- Backs the lower edge of a 6 mm steel skirt panel on a floor-level transport cart.
- It spans 1,404 mm between two upright frame plates.
- Datum: middle of the span, heights from the top of the track's rails, on which the cart runs. The panel lies flat against the rail's outer face and ends 50 mm up.
- Panel screws: flush M6, 92 mm up, at 0 and ±620 mm.
- One rail on each cart also takes an M4 earth screw, 100 mm up and 498 mm from the middle, at the right-hand end seen from outside the cart.
- A pallet truck may knock the skirt with 1 kN at mid-span.
- Nothing may hang lower than the panel.

A 1 kN knock at the middle of 1,404 mm gives at most 351 N m. A 60 x 60 x 8 angle in S235, with a modulus of about 6.9 cm³, takes it at 51 MPa. Flat bar of the same thickness would bend far more, since the knock comes across its thin side; the angle's level leg does the work here.

The upright leg lies against the panel. With the heel 60 mm above the track's rails, the screws fall 32 mm up the leg and the bar stays 10 mm above the panel's edge. The 8 mm wall holds the M6 threads, so no nuts are needed behind the skirt.

One sawn bar fits all four places, as each sits the same way round seen from outside. One M4 earth hole would do, but I drill it at both ends, 40 mm up the leg, so that it can't end up at the wrong one.

CAD program (CadQuery, mm):

```python
"""Side rail."""

import cadquery as cq

LENGTH = 4600
END_HOUSING = 1450
RECESS = LENGTH / 2 - END_HOUSING
SKIN = 6
FRAME_Y = LENGTH / 2 - SKIN
SCREW_LOW = 92
SCREW_PITCH = 620
PLATE = 20
GIRDER_Y = FRAME_Y - PLATE
RAIL = 60
RAIL_WALL = 8
RAIL_Z = 60
RAIL_L = GIRDER_Y - RECESS - PLATE
RAIL_Y = GIRDER_Y - RAIL_L / 2
CONTROL_Y = 1815
INLET_X = 255
EARTH_RAIL = (CONTROL_Y + INLET_X, 100)


def pair(x, y=0):
    return [(-x, y), (x, y)]


RAIL_EARTHS = pair(EARTH_RAIL[0] - RAIL_Y, EARTH_RAIL[1] - RAIL_Z)
RAIL_SCREWS = [-SCREW_PITCH, 0, SCREW_PITCH]


def angle_bar(length):
    """The skirts' angle along x, its heel on the axis."""
    return (
        cq.Workplane("YZ")
        .polyline([(0, 0), (RAIL, 0), (RAIL, RAIL_WALL), (RAIL_WALL, RAIL_WALL), (RAIL_WALL, RAIL), (0, RAIL)])
        .close()
        .extrude(length / 2, both=True)
    )


bar = angle_bar(RAIL_L)
rail = (
    bar.copyWorkplane(cq.Workplane("XZ"))
    .pushPoints([(x, SCREW_LOW - RAIL_Z) for x in RAIL_SCREWS])
    .circle(3)
    .cutBlind(-RAIL_WALL)
    .copyWorkplane(cq.Workplane("XZ"))
    .pushPoints(RAIL_EARTHS)
    .circle(2)
    .cutBlind(-RAIL_WALL)
)

result = rail
```
